- One side of a fork that holds a tilting water lance; a rotary water joint sits on this side.
- Datum: tilt axis, in the middle of the 20 mm slot; y up, z outward.
- Tilt bearing: 12 × 24 × 6 mm, from z = 10.
- Water joint: 26 mm across from z = 21; its pipe, 8 mm, comes up from below at z = 33.
- The pipe's clip takes an M5 screw at x = 12.5, y = −41, on a face at z = 26.7.
- Base plate at y = −80: M4 screws from below at ±49, z = 21.
- Opposite side: 4 mm dowels at ±49, y = −66, and a stop pin at x = −9.45, y = 13.
- The lance needs the slot free down to y = −59.
- A cover closes the outside from z = 32.
- 50 N recoil at the axis; 190 N when gripped at the top.
- Outdoors, wet; 60 a year.

Recoil acts at the tilt axis, so this bearing sees about half of 50 N. The cheek is sized more by what it must house. It is milled from 6061 plate, 112 mm wide and 128 mm high, with its outer rim at z = 32.

The bearing sits in a boss 8 mm thick, pressed in from the slot's side against a 2 mm lip. The hole in the lip, 20.5 mm, lets the shaft reach the water joint. Outside, a bay cut down to z = 12.5 makes room for joint and pipe, and a tunnel under the slot's floor lets the pipe come up. A 12 mm post carries the pipe clip.

A horseshoe pocket from the slot's side lightens the rim and leaves walls of 3 mm outside and 2 mm toward the bay. Under the 6 mm rounding of the outer edge the wall thins to 1.8 mm. The lower end carries half of the slot's floor, so the two sides meet there on their dowels. Dowel and stop-pin holes are 4.05 mm, a sliding fit, so the cheek goes on by hand.

CAD program (build123d, mm):

```python
"""Swivel cheek."""

from build123d import *

PITCH = {2.5: 0.45, 3: 0.5, 4: 0.7, 5: 0.8, 6: 1}  # ISO coarse threads
DOWEL_D, DOWEL_L = 4, 10
PRESS = 0.02  # taken off a hole that grips a pin or a bearing
CHEEK_THREAD = 8.2
CLIP_THREAD = 9.5
WALL = 3
HEAD_X, HEAD_TOP, HEAD_BOTTOM, HEAD_Z = 56, 48, -80, 32
HEAD_CORNER, HEAD_EDGE = 26, 6
SLOT_Z, SLOT_FLOOR, SLOT_R = 10, -59, 3
CHEEK_BAY_X, CHEEK_BAY_TOP, CHEEK_BAY_R, CHEEK_FLOOR = 42, 16, 12, 12.5
CHEEK_BOSS_X, CHEEK_BOSS_Z, CHEEK_R = 17, 18, 4.2
CHEEK_SCREW_X, CHEEK_SCREW_Z, CHEEK_DOWEL_Y = 49, 21, -66
TILT_STOP_AT = (9.45, 13)
WORM_X = 18.6
BLOCK_SCREW_X = 13
BLOCK_SCREW_Y = -21
BLOCK_DOWELS, BLOCK_DOWEL_D = [(32.5, -12), (-3.5, -19.5)], 3  # in the opposite cheek only
TILT_PORT_Z = 33
CLIP_Y = -41
CLIP_H = 6.3
CLIP_REACH = 12.5
CLIP_BOSS_D = 12
DOWN = (Align.CENTER, Align.CENTER, Align.MAX)
FROM_BELOW = (180, 0, 0)


def from_above(points, z):
    return Locations(*[(x, y, z) for x, y in points])


def from_below(points, z):
    return Locations(*[Location((x, y, z), FROM_BELOW) for x, y in points])


def drilled(d, depth, lead=0):
    """A hole down from each current location, with a lead-in chamfer."""
    Cylinder(d / 2, depth, align=DOWN, mode=Mode.SUBTRACT)
    if lead:
        Cone(d / 2, d / 2 + lead, lead, align=DOWN, mode=Mode.SUBTRACT)


def core_depth(d, depth):
    """How deep the tap drill goes under a thread of that depth."""
    return round(depth + 1.5 * PITCH[d] + 0.15, 1)


def tapped(d, depth):
    """A blind thread down from each current location."""
    drilled(d, depth)
    drilled(d - PITCH[d], core_depth(d, depth))


def rounded(points, radius):
    """A polygon with all corners rounded, or each by its third number."""
    with BuildSketch() as outline:
        Polygon(*[p[:2] for p in points], align=None)
        for r in {p[2] if len(p) > 2 else radius for p in points} - {0}:
            corners = [Vector(p[:2]) for p in points if (p[2] if len(p) > 2 else radius) == r]
            fillet([v for v in outline.vertices() if any((Vector(v) - c).length < 1e-6 for c in corners)], r)
    return outline.sketch if outline.face().normal_at().Z > 0 else Sketch([-outline.face()])


def both_ends(points):
    """Corners of the +x half, and their mirror image before them."""
    return [(-p[0], *p[1:]) for p in points[::-1]] + points


def arch(half_width, bottom, top, radius):
    """A rectangle with two round shoulders."""
    return rounded([(-half_width, bottom, 0), (half_width, bottom, 0), (half_width, top), (-half_width, top)], radius)


OPEN_BOTTOM = HEAD_BOTTOM - 12  # pockets that are open toward the plate run out this far


def cheek_outline(inset=0):
    return arch(HEAD_X - inset, HEAD_BOTTOM, HEAD_TOP - inset, HEAD_CORNER - inset)


def cheek_bay():
    return arch(CHEEK_BAY_X, OPEN_BOTTOM, CHEEK_BAY_TOP, CHEEK_BAY_R)


def cheek_well(drive):
    """The bay beside the bearing boss; in the opposite cheek (drive = True) the boss runs on as a pad for the tilt drive."""
    x, top, boss = CHEEK_BAY_X, CHEEK_BAY_TOP, CHEEK_BOSS_X
    front = [(-boss, top), (-x, top, CHEEK_BAY_R), (-x, OPEN_BOTTOM, 0), (x, OPEN_BOTTOM, 0)]
    if drive:
        return rounded(front + [(x, BLOCK_SCREW_Y - 6), (-boss, BLOCK_SCREW_Y - 6, boss)], CHEEK_R)
    return rounded(front + [(x, top, CHEEK_BAY_R), (boss, top), (boss, -boss, boss - 1), (-boss, -boss, boss - 1)], CHEEK_R)


def cheek_hollow():
    """The horseshoe that lightens a cheek from the slot's side."""
    x, inner, low = HEAD_X - WALL, CHEEK_BAY_X + 2, SLOT_FLOOR + SLOT_R + 1
    half = [(inner, CHEEK_BAY_TOP + 2, CHEEK_BAY_R + 2), (inner, low), (x, low), (x, HEAD_TOP - WALL, HEAD_CORNER - WALL)]
    return rounded(both_ends(half), CHEEK_R)


def cheek_tunnel():
    """The way for the pipe under the slot's floor."""
    return arch(CHEEK_BAY_X, OPEN_BOTTOM, SLOT_FLOOR - WALL, CHEEK_R)


CLIP_AT, CLIP_Z = (CLIP_REACH, CLIP_Y), TILT_PORT_Z - CLIP_H
CHEEK_DOWELS = [(side * CHEEK_SCREW_X, CHEEK_DOWEL_Y) for side in (-1, 1)]
BLOCK_SCREWS = [(WORM_X + side * BLOCK_SCREW_X, BLOCK_SCREW_Y) for side in (-1, 1)]
TILT_SEAT = (24 - PRESS, 6, 20.5)  # bearing seat: diameter, depth, hole behind it


def cheek_dowel_hole(drive):
    return (DOWEL_D - PRESS, DOWEL_L / 2) if drive else (DOWEL_D + 0.05, DOWEL_L / 2 + 1)


def tilt_stop_at(drive):
    return TILT_STOP_AT[0] * (1 if drive else -1), TILT_STOP_AT[1]


drive = False

with BuildPart() as cheek:
    extrude(Plane.XY.offset(SLOT_Z) * cheek_outline(), HEAD_Z - SLOT_Z)
    fillet(cheek.faces().sort_by(Axis.Z)[-1].edges().sort_by(Axis.Y)[1:], HEAD_EDGE)
    with Locations((0, HEAD_BOTTOM)):  # half of the slot's floor
        Box(2 * HEAD_X, SLOT_FLOOR - HEAD_BOTTOM, SLOT_Z, align=(Align.CENTER, Align.MIN, Align.MIN))
    fillet(cheek.edges().filter_by(Axis.X).sort_by_distance((0, SLOT_FLOOR, SLOT_Z))[0], SLOT_R)
    extrude(Plane.XY.offset(CHEEK_BOSS_Z) * cheek_bay(), HEAD_Z, mode=Mode.SUBTRACT)
    extrude(Plane.XY.offset(CHEEK_FLOOR) * cheek_well(drive), HEAD_Z, mode=Mode.SUBTRACT)
    extrude(Plane.XY.offset(SLOT_Z) * cheek_hollow(), HEAD_Z - WALL - SLOT_Z, mode=Mode.SUBTRACT)
    extrude(cheek_tunnel(), CHEEK_FLOOR, mode=Mode.SUBTRACT)
    with from_below([(0, 0)], SLOT_Z):
        drilled(*TILT_SEAT[:2], lead=0.3)
        drilled(TILT_SEAT[2], HEAD_Z)
    for points, z in ((CHEEK_DOWELS, 0), ([tilt_stop_at(drive)], SLOT_Z)):
        with from_below(points, z):
            drilled(*cheek_dowel_hole(drive), lead=0.3)
    with Locations(*[Location((side * CHEEK_SCREW_X, HEAD_BOTTOM, CHEEK_SCREW_Z), (90, 0, 0)) for side in (-1, 1)]):
        tapped(4, CHEEK_THREAD)
    if drive:
        with from_above(BLOCK_SCREWS, CHEEK_BOSS_Z):
            drilled(4, CHEEK_BOSS_Z - SLOT_Z)
        with from_above(BLOCK_DOWELS, CHEEK_BOSS_Z):
            drilled(BLOCK_DOWEL_D - PRESS, DOWEL_L / 2, lead=0.3)
    else:
        with from_above([CLIP_AT], CLIP_Z):
            Cylinder(CLIP_BOSS_D / 2, CLIP_Z - CHEEK_FLOOR, align=DOWN)
            tapped(5, CLIP_THREAD)

result = cheek.part
```
